Wanted: a cover for the rear end of a fan-cooled pump motor that guards the fan and turns its air forward along the motor's fins. The datum is the cover's open mouth, on the shaft axis.
- Four M4 side screws enter lugs 58.4 mm either side of the axis, 20 mm above and below it, 6.5 mm from the mouth.
- The motor's corner ears, 7 mm in radius on a 90 mm square, lie inside the mouth.
- The fan is 104 mm across and turns between 48 and 78 mm.
- An electronics box straddles the cover: 63 mm either side from 33 mm above the axis, closing in round the cover, at a 32 mm radius, to 45 mm at 60 mm up, with its underside at 66 mm. The floor is 75 mm below.
- No finger may reach the fan through the grille.
- 20,000 a year.

The motor's ears call for a square mouth, and the box overhead calls for round shoulders. So the cover is 122 mm square with 30 mm corners, which passes under the box and still clears the ears. Those corners also give the air its way forward past the round fan.

It is moulded in PA6-GF30 with a 2.5 mm wall and 1 degree of draft. The rear edge is rounded at 10 mm.

The grille has 22 slots, each 5.5 mm wide, too narrow for a finger, with 3 mm bars between them. Together they open about 4,400 mm². The cover is 98 mm long, which keeps the grille 17.5 mm behind the blades and lets air spread before it enters the fan.

The four 4.5 mm screw holes are in the sides, so the mould needs side pins, but the screws stay out of the air's path.

CAD program (CadQuery, mm):

```python
"""Fan cover, standing on its mouth: z runs rearward along the shaft, and y is up. Names in _X count from the pump's inlet."""

import cadquery as cq

COWL_X, COWL_L, COWL_HALF, COWL_CORNER, COWL_T, COWL_SCREW_X, COWL_SCREW_DROP = 287, 98, 61, 30, 2.5, 293.5, 20


def cowl(inset):
    side = 2 * (COWL_HALF - inset)
    profile = cq.Sketch().rect(side, side).vertices().fillet(COWL_CORNER - inset)
    return (
        cq.Workplane("XY")
        .placeSketch(profile)
        .extrude(COWL_L - inset, taper=1)
        .faces(">Z")
        .edges()
        .fillet(10 - inset)
    )


def grille():
    slots = cq.Workplane("XY", origin=(0, 0, COWL_L))
    for row, length in enumerate((24, 36, 42, 42, 42, 42, 42, 42, 42, 36, 24), -5):
        x = (length + 4) / 2
        slots = slots.pushPoints([(-x, 8.5 * row), (x, 8.5 * row)]).slot2D(length, 5.5)
    return slots.extrude(-COWL_T)


screw_holes = (
    cq.Workplane("YZ", origin=(0, 0, COWL_SCREW_X - COWL_X))
    .pushPoints([(-COWL_SCREW_DROP, 0), (COWL_SCREW_DROP, 0)])
    .circle(2.25)
    .extrude(COWL_HALF + 1, both=True)
)

result = cowl(0).cut(cowl(COWL_T)).cut(grille()).cut(screw_holes)
```
